Oil enters an EDM work tank through one pipe and must reach a fill valve, two flushing valves and a pressure gauge. We want one distributor block for this, 120 a year. It sits on a 3 mm tank wall, under dielectric oil. Datum: inlet axis on that wall; x along the wall, y up, z into the tank.

- **Inlet:** 26.9 mm pipe, standing 10 mm out of the wall. The joint is sealed on the wall by a 30 x 2.5 O-ring.
- **Wall:** M6 threads at x 28 and -240, y ±13, for screws 40 mm long.
- **Fill valve:** G3/4, on the inlet's axis; it takes the full 80 l/min.
- **Flushing valves:** G3/8, at x -105 and -210, facing into the tank; each feeds a hose of 8 mm bore.
- **Gauge line:** G1/4 fitting, pointing along -x.
- **Room:** tank wall at x 53; openings in the wall start 35 mm above the axis and 55 mm below it.

Pump pressure is 2 bar.

All ports lie on one line, so a straight bar with a single long bore joins them. I saw it from 40 mm square 6061-T6, 300 mm long, and drill it; the bar's own faces seat valves and wall.

- **Main way:** the 27 mm inlet bore runs straight into the G3/4 thread. The full 80 l/min reaches the fill valve without a turn.
- **Gallery:** 11.8 mm, drilled from the far end. Its 109 mm² exceeds the 101 mm² of both flushing hoses. It is also the core size for G1/4, so the gauge's thread is cut in the same bore and no plug is needed.
- **Seal:** a groove 2 mm deep round the inlet squeezes the 2.5 mm O-ring by a fifth. Inside the groove's outer edge, 2 bar pushes with 0.2 x 1,064 = 213 N, which the four M6 screws hold.
- **Screws:** heads are sunk 6 mm, so 40 mm screws reach 6 mm past the block and fill the wall's thread.

CAD program (build123d, mm):

```python
"""Manifold."""

import math
from build123d import *

ADD, CUT = Mode.ADD, Mode.SUBTRACT
TURNS = {"+Z": (0, 0, 0), "-Z": (180, 0, 0), "+X": (0, 90, 0), "-X": (0, -90, 0), "+Y": (-90, 0, 0), "-Y": (90, 0, 0)}
CLEAR = {3: 3.4, 4: 4.5, 5: 5.5, 6: 6.6, 8: 9, 10: 11, 12: 13.5, 16: 17.5, 20: 22}  # ISO 273, medium
SINK = {3: 6.5, 4: 8, 5: 10, 6: 11, 8: 15, 10: 18, 12: 20, 16: 26}  # DIN 974 counterbores
G14 = 13.16
G38 = 16.66
G34 = 26.44
PIPE_HOLE = 27


def at(x=0, y=0, z=0, way="+Z", spin=0):
    """A place whose own z axis points the given way."""
    return Location((x, y, z), TURNS[way]) * Rot(0, 0, spin)


def grid(xs, ys, zs, way="+Z", spin=0):
    return [at(x, y, z, way, spin) for x in xs for y in ys for z in zs]


def within(frames, places):
    return [frame * place for frame in frames for place in places]


def both(half, middle=0):
    return middle - half, middle + half


MANIFOLD_T = 40
GALLERY_D = 11.8
VALVE_XS = (-105, -210)
VALVE_WAY_D = 11
RING_GROOVE, RING_GROOVE_DEEP = (15, 18.4), 2  # O-ring 30 x 2.5
MANIFOLD_SCREWS = grid((28, -240), both(13), [MANIFOLD_T - 6])
GALLERY_END = at(-260, 0, 18, "-X")
VALVES = grid(VALVE_XS, [0], [MANIFOLD_T])
FILL_VALVE = at(z=MANIFOLD_T)


def block(x0, x1, y0, y1, z0, z1, mode=ADD):
    with Locations(((x0 + x1) / 2, (y0 + y1) / 2, (z0 + z1) / 2)):
        Box(abs(x1 - x0), abs(y1 - y0), abs(z1 - z0), mode=mode)


def outline(points):
    """A face through corners (u, v) or (u, v, radius)."""
    if sum(a[0] * b[1] - b[0] * a[1] for a, b in zip(points, [*points[1:], points[0]])) < 0:
        points = points[::-1]
    with BuildSketch(mode=Mode.PRIVATE) as sketch:
        Polygon(*[p[:2] for p in points], align=None)
        for radius in sorted({p[2] for p in points if len(p) > 2 and p[2]}):
            corners = [p[:2] for p in points if p[2:] == (radius,)]
            fillet([v for v in sketch.vertices() if any(math.dist((v.X, v.Y), c) < 1e-4 for c in corners)], radius)
    return sketch.sketch


def rect(u0, u1, v0, v1, radius=0):
    return [(u0, v0, radius), (u1, v0, radius), (u1, v1, radius), (u0, v1, radius)]


def turned(points, mode=ADD):
    """An outline (radius, z) revolved about z."""
    revolve(Plane.XZ * outline(points), Axis.Z, mode=mode)


def rounds(places, d, z0, z1, mode=ADD):
    """A cylinder along the z axis of each place."""
    with Locations(*within(places, [at(z=(z0 + z1) / 2)])):
        Cylinder(d / 2, abs(z1 - z0), mode=mode)


def disc(d, z0, z1, mode=ADD):
    rounds([at()], d, z0, z1, mode)


def clear_holes(screws, size, grip, sink=0):
    """Clearance holes under screws' heads, counterbored to the depth sink."""
    rounds(screws, CLEAR[size], -grip, 0, CUT)
    if sink:
        rounds(screws, SINK[size], 0, sink, CUT)


with BuildPart() as manifold:
    block(GALLERY_END.position.X, 40, *both(MANIFOLD_T / 2), 0, MANIFOLD_T)
    disc(PIPE_HOLE, 0, 24, CUT)
    rounds([FILL_VALVE], G34, -16, 0, CUT)
    rounds([GALLERY_END], GALLERY_D, GALLERY_END.position.X, 0, CUT)
    rounds([GALLERY_END], G14, -12, 0, CUT)
    turned(rect(*RING_GROOVE, 0, RING_GROOVE_DEEP), CUT)
    rounds(VALVES, G38, -14, 0, CUT)
    rounds(VALVES, VALVE_WAY_D, -22, 0, CUT)
    clear_holes(MANIFOLD_SCREWS, 6, MANIFOLD_T, 6)

result = manifold.part
```
